- A 42 kg vacuum pump stands on two of these, one under each side. Yearly need: 6,000.
- Datum: the front face of the pump's housing; lengths run positive toward the motor.
- Housing: a flat rail from 0 to 111 mm, with M8 threads at 32 and 78 mm, 18 mm deep. The rail lies 28 mm above the bench.
- Rubber feet: 8 mm high, with barbed Ø8 stems pushed in from below at −67 and 233 mm.
- Bench bolts: M8 at −109 and 259 mm. They come up through the bench, and their nuts are put on from above.
- Room: the oil box hangs 3 mm above the rail's level in front of the housing. The pump may be 200 mm wide; this piece is centred 63 mm from its middle.
- Worst load: the pump set down on one foot, 42 × 9.81 = 412 N.
- Oil drips and washing.

Between a rail 28 mm up and feet 8 mm high there are 20 mm, which a standard 40 × 20 × 1.5 mm steel tube fills. It is sawn, drilled and powder coated, and needs no tooling.

**Strength.** The rear foot stands 122 mm beyond the rail's end. With the whole pump on it, 412 × 122 / 1,120 mm³ gives 45 MPa, against a yield of 235.

**Housing screws.** Each has a 9 mm hole in the upper wall and a 15 mm hole below it. The 13 mm screw head passes the lower hole and clamps the upper wall alone. A screw through both walls would squeeze the tube flat.

**Ends.** The tube is 386 mm long underneath, 9 mm past each bench bolt. Its ends are cut at a slope, so the upper wall starts 28.6 mm in. The bench hole ends 13.5 mm in, so a nut can be set on it from above.

**Feet.** Two 8 mm holes in the lower wall take the stems.

The model, in build123d:

```python
"""Runner."""

from math import radians, tan
from build123d import *

Z = Vector(0, 0, 1)
CLEAR_M8 = 9
RUNNER_W = 40
RUNNER_H = 20
RUNNER_WALL = 1.5
RUNNER_MITRE = 55
RUNNER_FROM, RUNNER_TO, BENCH_HOLE_IN = -118, 268, 9
RUNNER_BOLT_Y, KEY_HOLE_D = (32, 78), 15
FOOT_Y = (-67, 233)
FOOT_STEM = 8


def cut(*solids):
    add(list(solids), mode=Mode.SUBTRACT)


def holes(mouths, out, d, depth):
    cut(*[Solid.make_cylinder(d / 2, depth, Plane(mouth, z_dir=-out)) for mouth in mouths])


def runner_holes():
    """From below: y, diameter, depth."""
    bench = [(y, CLEAR_M8, 5) for y in (RUNNER_FROM + BENCH_HOLE_IN, RUNNER_TO - BENCH_HOLE_IN)]
    return bench + [(y, FOOT_STEM, 5) for y in FOOT_Y] + [(y, CLEAR_M8, RUNNER_H + 1) for y in RUNNER_BOLT_Y] + [(y, KEY_HOLE_D, 5) for y in RUNNER_BOLT_Y]


run = RUNNER_H * tan(radians(RUNNER_MITRE))
with BuildPart() as runner:
    with BuildSketch(Plane.XZ.offset(-RUNNER_FROM)):
        with Locations((0, RUNNER_H / 2)):
            RectangleRounded(RUNNER_W, RUNNER_H, RUNNER_WALL + 0.5)
            RectangleRounded(RUNNER_W - 2 * RUNNER_WALL, RUNNER_H - 2 * RUNNER_WALL, 0.5, mode=Mode.SUBTRACT)
    extrude(amount=RUNNER_FROM - RUNNER_TO)
    with BuildSketch(Plane.YZ):
        Polygon((RUNNER_FROM, 0), (RUNNER_TO, 0), (RUNNER_TO - run, RUNNER_H), (RUNNER_FROM + run, RUNNER_H), align=None)
    extrude(amount=RUNNER_W, both=True, mode=Mode.INTERSECT)
    for y, d, depth in runner_holes():
        holes([(0, y, 0)], -Z, d, depth)

result = runner.part
```
